Four leads enter a sealed electronics box through a window in its floor. Water from below must not follow them. Positions are from the window's centre, y along its length.

- Window: 8.8 x 28 mm, sized for the leads' plugs.
- The leads are soldered to a circuit board whose underside lies 2 mm above the floor, and the joints are varnished.
- Leads: 4.4 mm at y = ±5.8, 2.5 mm at y = 0, 2 mm at y = -11.5.
- Free floor beside the window's long edges reaches 6.6 mm from its centre line.
- The board is screwed down over the window.
- Splashes and damp, no standing water. 2,000 a year.

The board already covers the window, so I let it do the clamping. A 3 mm pad of closed-cell EPDM foam goes between board and floor and is squeezed to 2 mm, a third. That closes the land round the window, against the floor and against the board. It doesn't tighten the foam on the leads: over the window no floor backs the pad, so only the undersized holes grip them. Damp that creeps past a lead meets a varnished joint, and the squeezed land still keeps it out of the box.

The pad is 12.8 x 32 mm, which gives 2 mm of land all round and just fits the free floor. Each hole is 0.4 mm smaller than its lead: 4.0 mm twice, 2.1 mm and 1.6 mm. At least 2.7 mm of foam remains between holes. There are no slits, which would leak, so the pad is threaded on the leads before they are soldered. One die cuts outline and holes together.

CAD program (OpenSCAD, mm):

```openscad
// Lead seal. Threaded on the leads before they are soldered to the board.

$fn = 96;
eps = 0.01;

// the leads' plugs pass through the window, and the board squeezes its seal by a third
window_size = [8.8, 28];
seal_land = 2;
seal_t = 3;

feed_pad_y = 5.8;
signal_pad_y = 0;
lamp_pad_y = -11.5;

// 12 AWG; three and two 26 AWG cores in a jacket
arm_lead = 4.4;
signal_lead = 2.5;
lamp_lead = 2;
lead_grip = 0.4;

seal_plan = [window_size[0] + 2 * seal_land, window_size[1] + 2 * seal_land];

// [y, diameter]
seal_holes = [
    [-feed_pad_y, arm_lead - lead_grip],
    [feed_pad_y, arm_lead - lead_grip],
    [signal_pad_y, signal_lead - lead_grip],
    [lamp_pad_y, lamp_lead - lead_grip]
];

module rounded_outline(size, radius) {
    offset(r = radius)
        square([size[0] - 2 * radius, size[1] - 2 * radius], center = true);
}

difference() {
    linear_extrude(height = seal_t)
        rounded_outline(seal_plan, 2);

    for (hole = seal_holes)
        translate([0, hole[0], -eps])
            cylinder(d = hole[1], h = seal_t + 2 * eps);
}
```
